Needed: 30,000 a year of a small driving gear for the second shaft of a servo. Heights are from the top face of the lower bush; mm.
- Two brass bushes, bore 2.00 and 1.6 long, carry the gear. The upper one begins at 6.05. Nothing else supports it, and it should float about 0.25 endways.
- It is driven by a brass wheel with a Ø3.50 bore, 1.5 thick, lying from 0.15 to 1.65.
- It drives a steel wheel of 48 teeth, module 0.3, 25 degree flanks, shift -0.2, at 9.0 centres, with its face from 3.8 to 5.8. Ratio 4:1.
- Torque 0.073 N m at stall; about 630 rpm in grease, in both directions.

Twelve teeth give the 4:1, with a shift of +0.2. Their roots lie at only 2.97 mm. A bore for a 2 mm pin would leave less than 0.5 mm of wall, so the pinion is solid and has its own trunnion at each end, 1.97 mm in diameter and 1.5 mm long. That gives 0.03 mm of running play in the bushes.

The teeth carry 0.073 / 0.0018 = 41 N on 2 mm of face, too much for brass flanks this small. I use pre-hardened 42CrMo4, which can be hobbed without a heat treatment that would warp it.

Trunnions, hub and tip circle are turned in one holding, then the teeth are hobbed right through. On the lower 1.6 mm they are left as stumps at 3.53 mm, which press into the wheel's bore and stop it slipping. The body between the trunnions is 5.8 mm long, so it floats by 0.25 mm.

The model, in CadQuery:

```python
"""Hat pinion. Solid, with a trunnion at each end. Origin: the end of the lower one."""

import math
import cadquery as cq

DECK_Z = 23  # heights named _Z count from the base of the servo; the top face of the lower bush, the brief's zero, is at 27.9


class Teeth:
    def __init__(self, module, count, shift, pressure_angle, backlash):
        self.module = module
        self.count = count
        self.shift = shift
        self.pressure_angle = pressure_angle
        self.backlash = backlash


HAT_PINION = Teeth(0.3, 12, 0.2, 25, 0.015)
BUSH_L = 1.6
BUSH_BORE = 2
BUSH_PROUD = 0.1
BUSH_SEAT_L = BUSH_L - BUSH_PROUD
RUNNING_PLAY = 0.03
TRUNNION_D, TRUNNION_L = BUSH_BORE - RUNNING_PLAY, 1.5  # the pinion of gear 2 is cut on its shaft
END_PLAY, EDGE = 0.05, 0.15  # under each gear, of the 0.25 that it can float; broken edges
HUB_PRESS, HUB_PROUD = 0.03, 0.1  # a pinion's shortened teeth grip in its wheel
SMALL_FACE = 2.1
HAT_HUB_D, HAT_CROWN_T = 3.5, 1.5
FINAL_FACE = 5.1
FIRST_FACE = 1.2
THIRD_FACE = 2
SMALL_HUB_L, HAT_HUB_L, FINAL_HUB_L = FIRST_FACE + HUB_PROUD, HAT_CROWN_T + HUB_PROUD, THIRD_FACE + HUB_PROUD
DECK_BUSH_Z = DECK_Z - BUSH_SEAT_L
TOWER_BUSH_Z = 26.3
GEAR_1_Z = DECK_BUSH_Z + BUSH_L + END_PLAY
GEAR_2_Z = TOWER_BUSH_Z + BUSH_L + END_PLAY
GEAR_3_Z = GEAR_1_Z + SMALL_HUB_L + SMALL_FACE + END_PLAY
TOP_BUSH_Z = GEAR_3_Z + FINAL_FACE + FINAL_HUB_L + 3 * END_PLAY
HAT_PINION_FACE = TOP_BUSH_Z - 4 * END_PLAY - GEAR_2_Z - HAT_HUB_L


def tip_d(teeth):
    return teeth.module * (teeth.count + 2 + 2 * teeth.shift)


def root_d(teeth):
    return teeth.module * (teeth.count - 2.5 + 2 * teeth.shift)


def toothed(teeth):
    """Outline of an involute spur gear, with a tooth on +X."""
    alpha = math.radians(teeth.pressure_angle)
    pitch, tip, root = teeth.module * teeth.count / 2, tip_d(teeth) / 2, root_d(teeth) / 2
    base = pitch * math.cos(alpha)
    thickness = teeth.module * (math.pi / 2 + 2 * teeth.shift * math.tan(alpha)) - teeth.backlash

    def flank(r, tooth, side):
        roll = math.acos(base / max(r, base))
        half = thickness / (2 * pitch) + math.tan(alpha) - alpha - math.tan(roll) + roll
        angle = 2 * math.pi * tooth / teeth.count + side * half
        return r * math.cos(angle), r * math.sin(angle)

    foot = base if base > root + 0.1 * teeth.module else root
    middle = (foot + tip) / 2
    outline = cq.Workplane("XY").moveTo(*flank(root, 0, -1))
    for k in range(teeth.count):
        if foot > root:
            outline = outline.lineTo(*flank(foot, k, -1))
        outline = (
            outline.threePointArc(flank(middle, k, -1), flank(tip, k, -1))
            .threePointArc(flank(tip, k, 0), flank(tip, k, 1))
            .threePointArc(flank(middle, k, 1), flank(foot, k, 1))
        )
        if foot > root:
            outline = outline.lineTo(*flank(root, k, 1))
        outline = outline.threePointArc(flank(root, k + 0.5, 0), flank(root, k + 1, -1))
    return outline.close()


def half_section(points):
    """Section of a round piece about Z, from (diameter, z) corners."""
    return cq.Workplane("XZ").polyline([(d / 2, z) for d, z in points]).close()


def pinion(teeth, face, hub_d, hub_l):
    """A pinion whose teeth are turned down at its lower end to a knurl-like hub."""
    hub_d, length = hub_d + HUB_PRESS, hub_l + face
    outside = tip_d(teeth) + 1
    turned_off = half_section(
        [(hub_d - 2 * EDGE, 0), (outside, 0), (outside, hub_l), (hub_d, hub_l), (hub_d, EDGE)]
    ).revolve(360, (0, 0, 0), (0, 1, 0))
    return toothed(teeth).extrude(length).cut(turned_off)


shaft = (
    cq.Workplane("XY")
    .circle(TRUNNION_D / 2)
    .extrude(2 * TRUNNION_L + HAT_HUB_L + HAT_PINION_FACE)
    .edges("%CIRCLE")
    .chamfer(EDGE)
    .union(pinion(HAT_PINION, HAT_PINION_FACE, HAT_HUB_D, HAT_HUB_L).translate((0, 0, TRUNNION_L)))
)

result = shaft
```
